Please design the right side plate of a slit valve's drive, 300 a year. It joins cylinder to bonnet and guides a roller. Datum: inner face, mid-depth, on the cylinder's shoulder.

- Bonnet underside: 176 up. M8 threads 25 outward, ±25 across; 8 mm dowel between them.
- Cylinder neck, 29 high: M6 threads at ±22, heights 7.5 and 22.5; 8 mm dowel at 0, 7.5.
- Roller: 24 diameter, axis travelling from 95 to 155 up; its pin reaches 11.3 outward.
- Hardened cradle: 42 wide, 12 thick, R6.5 corners, from 142 up to the bonnet; two M4 screws at ±14, height 169. It passes on 3.8 kN backwards.
- Flag: 1 thick, 3 behind centre, sweeping heights 31 to 111 and reaching 23 outward. Its screw heads, 2.9 outward, sweep 30 to 110 up, within 11.5 of centre.
- Two fork sensors, 6.4 deep, on the outer face: M3 at -6.5 and 12.5, heights 26.5 and 116.5.
- Cable clamp: M4 at -21, 47.

Depth available: 70. Dry air.

The flag fixes the thickness. It reaches 23 mm out, so a 17 mm plate lets it enter the sensors by 6 mm. I mill the plate with its foot from 6061-T6 and anodise it; the cradle's steel spreads the 3.8 kN, so aluminium will do.

- The groove is 24.1 mm wide for the 24 mm roller and 12 mm deep, which leaves 0.7 mm beyond the pin. It runs on below the roller's travel, because the flag's screw heads need the same room.
- A 4 x 84 mm slot through the groove's floor passes the flag.
- The cradle's pocket has 6.5 mm corner radii, as its neighbour does, so an end mill can cut it.
- The foot is 34 mm long and 15 mm thick. It carries the M8 clearance holes and the dowel, and gives the cradle's M4 threads depth behind the pocket.
- The M6 heads are sunk 6.5 mm, just below the outer face.

The model, in CadQuery:

```python
"""Right plate."""

import cadquery as cq

PITCH = {3: 0.5, 4: 0.7, 5: 0.8, 6: 1, 8: 1.25, 10: 1.5}
TAP_DRILL = {3: 2.5, 4: 3.3, 5: 4.2, 6: 5, 8: 6.8, 10: 8.5}
CLEAR = {3: 3.4, 4: 4.5, 5: 5.5, 6: 6.6, 8: 9}
COUNTERBORE = {4: 8, 6: 11}
DEPTH = 65
BONNET_Z = 304
INNER_W, PLATE_T, PLATE_Z, PLATE_CHAMFER, CHAMFER_H = 74, 17, 128, 1, 150
PLATE_H = BONNET_Z - PLATE_Z
FOOT_W = 34
FOOT_T = 15
FOOT_SCREW = (62, 25)
NECK_SCREWS = [(y, z) for y in (-22, 22) for z in (7.5, 22.5)]
NECK_SINK = 6.5
DOWEL_D, DOWEL_L, NECK_DOWEL_Z = 8, 20, 7.5  # ISO 8735; they locate each plate on the bonnet and on the cylinder
CLAMP_HOLE = (-21, 47)
CLAMP_THREAD, SENSOR_THREAD = 8, 7
SENSOR_Y = 3
SENSOR_ZS = (244.5, 154.5)
SENSOR_PITCH = 19
SENSOR_SCREWS = [(SENSOR_Y + side * SENSOR_PITCH / 2, z) for z in SENSOR_ZS for side in (-1, 1)]
SLOT_W, SLOT_L, SLOT_Z = 4, 84, sum(SENSOR_ZS) / 2
PIVOT_Z = 283
ROLLER_D = 24
TRACK_W, TRACK_DEPTH, TRACK_Z = ROLLER_D + 0.1, 12, 155
CRADLE_W = 42
CRADLE_L = 34
CRADLE_R = 6.5
CRADLE_SCREWS = [(14, -14), (14, 14)]
CRADLE_THREAD = 10


def bore(body, face, points, d, depth):
    return body.copyWorkplane(face).pushPoints(points).hole(d, depth)


def tapped(body, face, points, size, thread):
    """A thread, drilled two pitches deeper."""
    body = bore(body, face, points, size, thread)
    return bore(body, face, points, TAP_DRILL[size], thread + 2 * PITCH[size])


def reamed(body, face, points, d, depth):
    """A blind H7 hole, drilled 1 deeper."""
    body = bore(body, face, points, d, depth)
    return bore(body, face, points, d - 0.2, depth + 1)


OUTER = cq.Workplane("YZ", origin=(PLATE_T, 0, 0))  # points are (y, z)
INNER = cq.Workplane("ZY")  # points are (z, y)
TRACK_FLOOR = cq.Workplane("ZY", origin=(TRACK_DEPTH, 0, PIVOT_Z - PLATE_Z))
TOP = cq.Workplane("XY", origin=(FOOT_SCREW[0] - INNER_W / 2, 0, PLATE_H))


def side_plate():
    """The inner face lies on x = 0 and the foot points to +x."""
    plate = (
        cq.Workplane("XY")
        .box(PLATE_T, DEPTH, PLATE_H, centered=(False, True, False))
        .edges(">X and <Z")
        .chamfer(PLATE_CHAMFER)
    )
    foot = cq.Workplane("XY", origin=(0, 0, PLATE_H - FOOT_T)).box(
        FOOT_W, DEPTH, FOOT_T, centered=(False, True, False)
    )
    plate = plate.union(foot)

    # chamfers that run out short of the foot
    plate = plate.cut(
        cq.Workplane("XY")
        .pushPoints([(PLATE_T, -DEPTH / 2), (PLATE_T, DEPTH / 2)])
        .polygon(4, 2 * PLATE_CHAMFER)
        .extrude(CHAMFER_H)
    )
    for side in (-1, 1):
        plate = plate.cut(
            cq.Solid.makeCone(
                2 * PLATE_CHAMFER,
                0,
                2 * PLATE_CHAMFER,
                cq.Vector(PLATE_T, side * (DEPTH / 2 + PLATE_CHAMFER), CHAMFER_H),
                cq.Vector(-1, 0, 0),
            )
        )

    track = (
        cq.Workplane("YZ", origin=(0, 0, (PIVOT_Z + TRACK_Z) / 2 - PLATE_Z))
        .slot2D(PIVOT_Z - TRACK_Z + ROLLER_D, TRACK_W, 90)
        .extrude(TRACK_DEPTH)
    )
    cradle = (
        cq.Workplane("YZ", origin=(0, 0, PLATE_H))
        .rect(CRADLE_W, 2 * CRADLE_L)
        .extrude(TRACK_DEPTH)
        .edges("|X")
        .fillet(CRADLE_R)
    )
    plate = plate.cut(track).cut(cradle)

    plate = tapped(plate, TRACK_FLOOR, CRADLE_SCREWS, 4, CRADLE_THREAD)
    plate = (
        plate.copyWorkplane(OUTER)
        .pushPoints(NECK_SCREWS)
        .cboreHole(CLEAR[6], COUNTERBORE[6], NECK_SINK)
    )
    plate = bore(plate, TOP, [(0, side * FOOT_SCREW[1]) for side in (-1, 1)], CLEAR[8], FOOT_T)
    plate = bore(plate, TOP, [(0, 0)], DOWEL_D, FOOT_T)
    return reamed(plate, INNER, [(NECK_DOWEL_Z, 0)], DOWEL_D, DOWEL_L / 2 + 0.5)


plate = side_plate().cut(
    cq.Workplane("YZ", origin=(0, SENSOR_Y, SLOT_Z - PLATE_Z))
    .slot2D(SLOT_L, SLOT_W, 90)
    .extrude(PLATE_T)
)
# these open into the groove, 5 below the outer face, so the sensors' screws must end short of that
plate = tapped(plate, OUTER, [(y, z - PLATE_Z) for y, z in SENSOR_SCREWS], 3, SENSOR_THREAD)
plate = tapped(plate, OUTER, [CLAMP_HOLE], 4, CLAMP_THREAD)  # M4 for the tool's cable clamp

result = plate
```
